A cabinet of 160 N is carried by one handle on its roof. The roof is only 1 mm steel sheet, and two M6 screws hold the handle from inside, each taking half the weight. At each screw we want a piece under the roof that leads the pull out to the cover's sides, where the sheet is stiff.

Take the screw as the datum. It stands midway between the sides, and the roof is flat inside for 97.1 mm to either side of it before it bends down. A washer 12 mm across and a driver must get at the screw from below. There is 25 mm of free height under the roof. The cabinet stands in dry workshops. We need 2,000 pieces a year.

Each piece is a beam across the cabinet with 80 N at its middle. At 194 mm long it ends just short of the roof's bends, so it bears where the sides can take the load. The bending moment is 80 x 194 / 4 = 3,880 N mm.

A flat strip of 1.2 mm sheet, 28 mm wide, would see 755 MPa beside its hole and fold. With both long edges bent to legs, 13 mm high overall, the section beside the screw hole has a modulus of 100 mm³ and the stress falls to 39 MPa. DC01 yields at 140 or more, which leaves room for a jerk.

The web lies against the roof and the legs hang down. Between them are 25.6 mm, enough for the washer and a driver. The only hole is 6.6 mm, in the centre. The blank is laser-cut, bent twice and zinc plated.

The model, in FreeCAD:

```python
"""Handle channel, drawn upside down: the face at z = 0 lies against the roof, and z runs down along the screw."""

import FreeCAD as App
import Part
from FreeCAD import Vector

CLEAR = {3: 3.4, 4: 4.5, 5: 5.5, 6: 6.6, 8: 9}
CAB_T = 1.2
CHANNEL_L, CHANNEL_W, CHANNEL_H = 194, 28, 13


def trough(w, z0, r):
    """Block of width w from z0 to the channel's top, its long bottom edges rounded to r."""
    block = Part.makeBox(CHANNEL_L, w, CHANNEL_H - z0, Vector(-CHANNEL_L / 2, -w / 2, z0))
    edges = [e for e in block.Edges
             if abs(e.CenterOfMass.x) < 0.01 and abs(e.CenterOfMass.z - z0) < 0.01]
    return block.makeFillet(r, edges)


# Sheet with square bends of inside radius CAB_T
channel = trough(CHANNEL_W, 0, 2 * CAB_T).cut(trough(CHANNEL_W - 2 * CAB_T, CAB_T, CAB_T))
channel = channel.cut(Part.makeCylinder(CLEAR[6] / 2, CAB_T))

result = channel.removeSplitter()
Part.show(result)
```
